Job: hold a video antenna and the battery lead at the tail of a miniature quadcopter, 4,000 a year.

It fits on one post, 3.5 mm across and 15 mm high, between two plates. Datum is the foot of the post, x to the left, y aft, z up.

The antenna lies along y at x = -4.6, z = 12. It is 3 mm across there and swells to 4 mm further forward than y = -3.7. It gets knocked and must return to its line, because a 35 mm propeller turns close by, centred at (-25.1, -12.5), with its twin at (25.1, -12.5).

The battery lead is two wires of 1.5 mm, one above the other, running aft at x = 4.3 with their middle at z = 3. Both ends are already attached when this part comes down with its post, so they can't be threaded through. People pull on that lead at every battery change, and the pull mustn't reach its solder joints.

The antenna must spring back and the lead must snap in, which calls for a soft, tough part: TPU, injection moulded.

A sleeve of 3.3 mm radius grips the post. Its bore tapers by 0.5° a side for the core pin, from 3.4 mm at the top to about 3.14 mm.

On the right, at the top, an eye 4.5 mm long holds the antenna. The bore is 2.8 mm, with a bead of 2.5 mm near each end. Two grips set apart hold a direction, where one would let the antenna swivel. The eye's outer corner stays about 2.1 mm from the propeller.

On the left, low down, a guide 4 mm long has a slot 3 mm high and 1.3 mm wide. It takes both wires and pinches them by 0.2 mm, so a pull on the plug is taken here first. How hard a pull they hold needs testing. A 1 mm slit opens the slot downward with a flared mouth, and the wires snap in as the part is lowered. The plate beneath then covers most of the slit.

The model, in FreeCAD:

```python
"""Tail mount. The foot of the post, the brief's datum, is at (0, 31.5, 2.6) here."""

import math
import FreeCAD as App
import Part
from FreeCAD import Vector

REAR_POST_Y = 31.5
POST_D = 3.5
POST_H = 15
BOTTOM_T = 1.5
BUTTON_H = 1.1
ROUTER_R = 0.55
DECK = BUTTON_H + BOTTOM_T
CEILING = DECK + POST_H
DRAFT = 0.5
ANTENNA_X = -4.6
ANTENNA_Z = 14.6
WHIP_D = 3
GRIP, POST_GRIP, BEAD, BEAD_W, MOUTH = 0.2, 0.1, 0.15, 1.2, 0.3  # the seats of the soft mounts
TAIL_R, EYE_X, EYE_FRONT, EYE_REAR, EYE_H = 3.3, -7.8, 27.8, 32.3, 6
GUIDE_X, GUIDE_FRONT, GUIDE_REAR, GUIDE_TOP = 6.4, 29.3, 33.3, 8.4
GUIDE_SLOT_X, GUIDE_SLOT_Z, GUIDE_SLOT_W, GUIDE_SLOT_H = 4.3, 5.6, 1.3, 3  # it pinches the battery lead
GUIDE_SLIT = 1  # the lead snaps in from below, and the bottom plate then shuts it in


def both_sides(half):
    """The corners of a symmetric outline from those of its left half, listed from the bottom up."""
    return half + [(-x, *rest) for x, *rest in reversed(half) if x]


def rounded_outline(corners):
    """A face through corners (x, y) or (x, y, radius)."""
    points = [Vector(c[0], c[1], 0) for c in corners]
    bends = []
    for before, corner, after, (_, _, *radius) in zip(points[-1:] + points, points, points[1:] + points[:1], corners):
        enter, leave = (corner - before).normalize(), (after - corner).normalize()
        r = radius[0] if radius else ROUTER_R
        half_angle = enter.getAngle(leave) / 2
        reach = r * math.tan(half_angle)
        middle = corner + (leave - enter).normalize() * (r / math.cos(half_angle) - r)
        bends.append((corner - enter * reach, middle, corner + leave * reach, r))
    edges = []
    for (start, middle, end, r), (following, *_) in zip(bends, bends[1:] + bends[:1]):
        if r:
            edges.append(Part.Arc(start, middle, end).toShape())
        edges.append(Part.LineSegment(end, following).toShape())
    return Part.Face(Part.Wire(edges))


def turned(profile):
    """A solid of revolution about z from corners (radius, height)."""
    points = [Vector(r, 0, z) for r, z in profile]
    face = Part.Face(Part.makePolygon(points + points[:1]))
    return face.revolve(Vector(0, 0, 0), Vector(0, 0, 1), 360)


def soft_seat(d, length, beads):
    """A bore along z that grips a round piece, with a lead-in at each end and a bead at each of the given heights."""
    r = (d - GRIP) / 2
    rings = [corner for z in beads for corner in ((r, z - BEAD_W / 2), (r - BEAD, z), (r, z + BEAD_W / 2))]
    return turned([(0, 0), (r + MOUTH, 0), (r, MOUTH), *rings, (r, length - MOUTH), (r + MOUTH, length), (0, length)])


def post_seat():
    """The bore that grips a post: it narrows by the draft from its lead-in at the top."""
    r = (POST_D - POST_GRIP) / 2
    return turned([(0, 0), (r - POST_H * math.tan(math.radians(DRAFT)), 0), (r, POST_H - MOUTH), (r + MOUTH, POST_H), (0, POST_H)])


eye, bead = EYE_REAR - EYE_FRONT, MOUTH + BEAD_W / 2 + 0.1
upright = App.Rotation(Vector(1, 0, 0), 90)  # y turns to z, and z to -y
tail = Part.makeCylinder(TAIL_R, POST_H, Vector(0, REAR_POST_Y, DECK))

# Eye for the video antenna
outline = rounded_outline([(EYE_X, EYE_FRONT), (-1.5, EYE_FRONT), (0, REAR_POST_Y, 0), (0, EYE_REAR, 0), (EYE_X, EYE_REAR)])
antenna_eye = outline.translated(Vector(0, 0, CEILING - EYE_H)).extrude(Vector(0, 0, EYE_H))

# Guide for the battery lead
outline = rounded_outline([(0, DECK, 0), (GUIDE_X - 0.9, DECK, 0), (GUIDE_X, DECK + 1.4, 1), (GUIDE_X, GUIDE_TOP, 1), (0, GUIDE_TOP + GUIDE_X, 0)])
outline.Placement = App.Placement(Vector(0, GUIDE_REAR, 0), upright)
guide = outline.extrude(Vector(0, GUIDE_FRONT - GUIDE_REAR, 0))

mount = tail.multiFuse([antenna_eye, guide]).removeSplitter()

front, through = REAR_POST_Y - 2 * TAIL_R, Vector(0, 4 * TAIL_R, 0)
r = GUIDE_SLOT_W / 2
left, right = GUIDE_SLOT_X - r, GUIDE_SLOT_X + r
low = GUIDE_SLOT_Z - GUIDE_SLOT_H / 2 + r
high = GUIDE_SLOT_Z + GUIDE_SLOT_H / 2 - r
slot = Part.Face(Part.Wire([
    Part.LineSegment(Vector(right, front, low), Vector(right, front, high)).toShape(),
    Part.Arc(Vector(right, front, high), Vector(GUIDE_SLOT_X, front, high + r), Vector(left, front, high)).toShape(),
    Part.LineSegment(Vector(left, front, high), Vector(left, front, low)).toShape(),
    Part.Arc(Vector(left, front, low), Vector(GUIDE_SLOT_X, front, low - r), Vector(right, front, low)).toShape(),
])).extrude(through)
corners = both_sides([(GUIDE_SLIT / 2 + MOUTH, 0), (GUIDE_SLIT / 2, 2 * MOUTH), (GUIDE_SLIT / 2, GUIDE_SLOT_Z - DECK)])
points = [Vector(GUIDE_SLOT_X + x, front, DECK + z) for x, z in corners]
slit = Part.Face(Part.makePolygon(points + points[:1])).extrude(through)
mount = mount.cut(slot).cut(slit)

# A bead at each end of the eye springs the antenna back in line after a knock
antenna_seat = soft_seat(WHIP_D, eye, [bead, eye - bead])
antenna_seat.Placement = App.Placement(Vector(ANTENNA_X, EYE_REAR, ANTENNA_Z), upright)
mount = mount.cut(antenna_seat)
mount = mount.cut(post_seat().translated(Vector(0, REAR_POST_Y, DECK)))

result = mount.removeSplitter()
Part.show(result)
```
